On a robot's head, an infrared camera looks at the ceiling and six microphones listen. They need a cover that hides them; 4,000 a year.

- Drops into a round well of 85.5 mm with a flat floor and is bonded there. The surface around lies about 2.3 mm above that floor.
- Camera on the centre line: lens 20 mm across, its front 1.7 mm below the well's floor, looking up through a 30 mm hole. It sees infrared and needs a wide view.
- Microphones on a circle of radius 33 mm, evenly spaced, the first on the line to the rear. Each has a 2.5 mm hole in the floor and must hear freely.
- At most 5 mm above the floor anywhere.
- Wiped daily; guests should see only a dark disc.

The disc must look black and still pass infrared, so it is moulded in dark polycarbonate of such a grade. It is 85 mm across, which leaves 0.25 mm all round, and 2.5 mm thick, about flush with the head.

Over the lens the material should be thin without a dent that collects dirt. I raise a spot 33 mm across by 1 mm and hollow it from below, which leaves 1.5 mm. The hollow starts 28 mm wide and opens downward at 20 degrees a side; its 29.5 mm mouth still lies within the 30 mm hole. A spot of 22 mm would cover the lens, but its hollow would start only 17 mm wide. That is too narrow for a wide view: the lens is 20 mm across, so its rim would look into the hollow's sloping side, which bends the picture. Under the 33 mm spot, even the lens's rim sees 47 degrees outward through an even 1.5 mm.

Six 2 mm holes on the 33 mm circle let sound in, each over its hole in the floor.

The gate sits on the rim, where its stub could jam in the well. A small flat there leaves 0.6 mm of room, so the stub needs no careful trimming. All shapes run straight up and down, so a plain two-part mould does.

The model, in CadQuery:

```python
"""Top window."""

import math
import cadquery as cq

GAP = 0.5
GATE_STUB = 0.6
TOP_D = 85
TOP_T = 2.5
TOP_EYE = 33  # so wide that the lens's rim looks past the hollow's sloping side
MIC_R = 33
TOP_FLAT = (TOP_D + GAP) / 2 - GATE_STUB  # the top window has a flat for its gate


def peg(at, way, length, d, draft=0.5):
    """A boss, pin or hole from at along way, which widens by its draft."""
    at, way, far = cq.Vector(at), cq.Vector(way), d / 2 + length * math.tan(math.radians(draft))
    if draft:
        solid = cq.Solid.makeCone(d / 2, far, length, at, way)
    else:
        solid = cq.Solid.makeCylinder(d / 2, length, at, way)
    return cq.Workplane(obj=solid)


def top_eye_room(lip=0.0):
    return peg((0, 0, TOP_T - 0.5 + lip), (0, 0, -1), TOP_T, TOP_EYE - 5 + 2 * lip, 20)


window = (
    cq.Workplane("XY")
    .circle(TOP_D / 2)
    .polarArray(MIC_R, 0, 360, 6)
    .circle(1)
    .extrude(TOP_T)
)
gate_flat = (
    cq.Workplane("XY")
    .box(TOP_D, TOP_D, TOP_T, centered=(False, True, False))
    .translate((TOP_FLAT, 0, 0))
)
window = window.cut(gate_flat)

# the camera looks through this raised, thinner spot
eye = cq.Solid.makeCone(TOP_EYE / 2, TOP_EYE / 2 - 1, 1, cq.Vector(0, 0, TOP_T))
window = window.union(cq.Workplane(obj=eye)).cut(top_eye_room())

result = window
```
